Design the deck that closes the centre frame of a spraying drone; 240 are needed a year. From the rotor centre, y to the nose, it ties eight arm clamps at radii 84 and 116 mm on the 45° diagonals, each by M3 holes 13 mm either side of the arm axis, and each pushing with up to 0.9 kN, shared with a lower plate 38 mm beneath. Further M3 points are (±52, −147), (±91, 124), (±62.5, 162), (±34, 200) and (±88, 112). A battery holder 124 mm wide and 84 mm long passes through the middle, with 20 mm for leads fore and aft; a latch 38 mm wide, midway along its left and right sides, brings it to 135 mm there. Connectors below at (±37, −111 ±11) must stay reachable, as must the clamps' M3 pinch screws, 21 mm beside each arm axis toward nose or tail, and M4 leg screws at (±62.5, ±125.5) and (±72.8, ±133.4). It carries a 48 x 72 mm flight controller at y = 114.

The deck is a flat piece with many holes and no bends, so it is laser cut from 2 mm 6061-T6, its edges are broken and it is anodised. No tool is needed, and all the holes come from one cut.

The middle opening is 138 x 132 mm, which passes the holder and leaves 24 mm at each end for leads. Its corners are cut off by 29 mm. A square corner would run through one screw hole of each inner clamp; the cut leaves about 7 mm of metal beside both.

Two 40 x 52 mm windows lie over the rear connectors, and two of 20 x 36 mm pass leads near the nose. Between and behind these two the deck stays whole under the flight controller.

Eight 6.5 mm holes let a key and the 5.5 mm heads of the pinch screws through. Eight of 8.5 mm do the same for the leg screws. Pairs of small slots take cable ties, which hold the leads in their places on the deck. Where leads pass down through the middle opening and the four windows, a rubber trim 1 mm thick covers the edges. The trimmed middle opening still passes the latches with 0.5 mm on each side, and leaves 23 mm for leads fore and aft.

The part in build123d (millimetres):

```python
"""Upper plate."""

import math
from build123d import *

CLEAR = {3: 3.4, 4: 4.5}


def sin(a):
    return math.sin(math.radians(a))


def cos(a):
    return math.cos(math.radians(a))


def tan(a):
    return math.tan(math.radians(a))


def both(points):
    """The points and their mirror images across x = 0."""
    return [(s * p[0], *p[1:]) for p in points for s in (1, -1) if p[0] or s > 0]


def around(half):
    """A closed outline from its right half."""
    return [*half, *[(-x, y) for x, y in reversed(half) if x]]


def outline(points, plane=Plane.XY, radius=0):
    """A sketch through the points, its corners rounded."""
    with BuildSketch(plane) as sketch:
        with BuildLine():
            Polyline(*points, close=True)
        make_face()
        if radius:
            fillet(sketch.vertices(), radius)
    return sketch.sketch


ARM_Z = 230
ARMS = [(45, -1), (135, 1), (225, -1), (315, 1)]  # heading, and the side on which the craft's flank lies
PLATE, BAY = 2, 38
FLOOR_Z = ARM_Z - BAY / 2
LOWER_Z = FLOOR_Z - PLATE
UPPER_HALF = [(0, -141), (28, -147), (42, -158), (62, -154), (80, -146), (92, -122), (98, -84), (98, 126), (54, 190), (26, 212), (0, 212)]
PLATE_CORNER, WINDOW_CORNER = 8, 6
DECK_WELL = (138, 132)
DECK_WELL_CUT = 29
PLUG_WINDOW, PLUG_WINDOWS = (40, 52), both([(35, -110)])
WAY = (20, 36)
DECK_WAYS = both([(44, 140, 0)])
TIE_SLOT = (2, 4.5)
LOOM_X, LOOM_TIE_Y, PAIR_TIE_AT, MAIN_TIE_AT = 81.5, 28, (27, -75), (-59, -75)
TIES = {"Loom tie": ((11, 6.6), both([(LOOM_X, LOOM_TIE_Y), (LOOM_X, -LOOM_TIE_Y)])), "Pair tie": ((7, 4.8), both([PAIR_TIE_AT])), "Main tie": ((10.2, 6.4), [MAIN_TIE_AT])}
PINCH_ACCESS = 6.5
BRACKET_ACCESS = 8.5
CLAMP_RS = (84, 116)
PINCH_Y = 21
CLAMP_SCREW_Y = 13
SPACERS = both([(52, -147)])
TRUSS_ENDS = ((91, 124), (34, 200))
GEAR_D = 16
TRACK = 366
SPLAY = 27.5
RAKE = 19.5
BAR_Y = 170
BAR_Z = 128
LEG = Vector(-sin(SPLAY) * cos(RAKE), -sin(RAKE), cos(SPLAY) * cos(RAKE))  # up the front right leg
BAR_X = TRACK / 2 - (BAR_Z - GEAR_D / 2) * tan(SPLAY)
BRACKET_SCREWS = (-20, -7)
FRONT_POSTS = both([(88, 112)])
TRUSS_SCREWS = both([TRUSS_ENDS[1]])


def on_leg(z):
    """The point of the front right leg's axis at that height."""
    return Vector(BAR_X, BAR_Y, BAR_Z) + LEG * ((z - BAR_Z) / LEG.Z)


BRACKET_OUT = Vector(-LEG.X, -LEG.Y, 0).normalized()


def on_arm(heading, r, s=0):
    return (r * cos(heading) - s * sin(heading), r * sin(heading) + s * cos(heading))


CLAMP_SPOTS = [on_arm(a, r, s * CLAMP_SCREW_Y) for a, flank in ARMS for r in CLAMP_RS for s in (1, -1)]
CORNERS = [(1, 1), (-1, 1), (-1, -1), (1, -1)]
BRACKET_SPOTS = [(sx * p.X, sy * p.Y) for sx, sy in CORNERS for p in (on_leg(LOWER_Z) + BRACKET_OUT * x for x in BRACKET_SCREWS)]
PINCH_SPOTS = [on_arm(a, r, -flank * PINCH_Y) for a, flank in ARMS for r in CLAMP_RS]
TRUSS_SPOTS = both([TRUSS_ENDS[0], tuple((a + b) / 2 for a, b in zip(*TRUSS_ENDS))])  # besides those at the nose
FRAME_SPOTS = [*CLAMP_SPOTS, *SPACERS, *TRUSS_SPOTS]
UPPER_HOLES = {CLEAR[3]: [*FRAME_SPOTS, *TRUSS_SCREWS, *FRONT_POSTS], PINCH_ACCESS: PINCH_SPOTS, BRACKET_ACCESS: BRACKET_SPOTS}  # a key reaches the arms' and skids' screws through the deck


def window(size, corner=WINDOW_CORNER):
    with BuildSketch() as opening:
        RectangleRounded(*size, corner)
    return opening.sketch


def deck_well():
    x, y = DECK_WELL[0] / 2, DECK_WELL[1] / 2
    return outline(around([(x - DECK_WELL_CUT, -y), (x, DECK_WELL_CUT - y), (x, y - DECK_WELL_CUT), (x - DECK_WELL_CUT, y)]), radius=WINDOW_CORNER)


def way_places(ways, z=0):
    return [Pos(x, y, z) * Rot(0, 0, turn) for x, y, turn in ways]


def frame_plate(half, windows, holes):
    """windows: each opening, and its places."""
    with BuildPart() as plate:
        with BuildSketch() as plan:
            add(outline(around(half)))
            fillet([v for v in plan.vertices() if abs(v.X) > 1 or v.Y < 0], PLATE_CORNER)
            for opening, places in windows:
                with Locations(*places):
                    add(opening, mode=Mode.SUBTRACT)
            for d, spots in holes.items():
                with Locations(*spots):
                    Circle(d / 2, mode=Mode.SUBTRACT)
        extrude(amount=PLATE)
    return plate.part


slots = [(x + s * (width + TIE_SLOT[0]) / 2, y) for (width, height), spots in TIES.values() for x, y in spots for s in (1, -1)]

result = frame_plate(UPPER_HALF, [(deck_well(), [(0, 0)]), (window(PLUG_WINDOW), PLUG_WINDOWS), (window(WAY), way_places(DECK_WAYS)), (window(TIE_SLOT, 0.4), slots)], UPPER_HOLES)
```
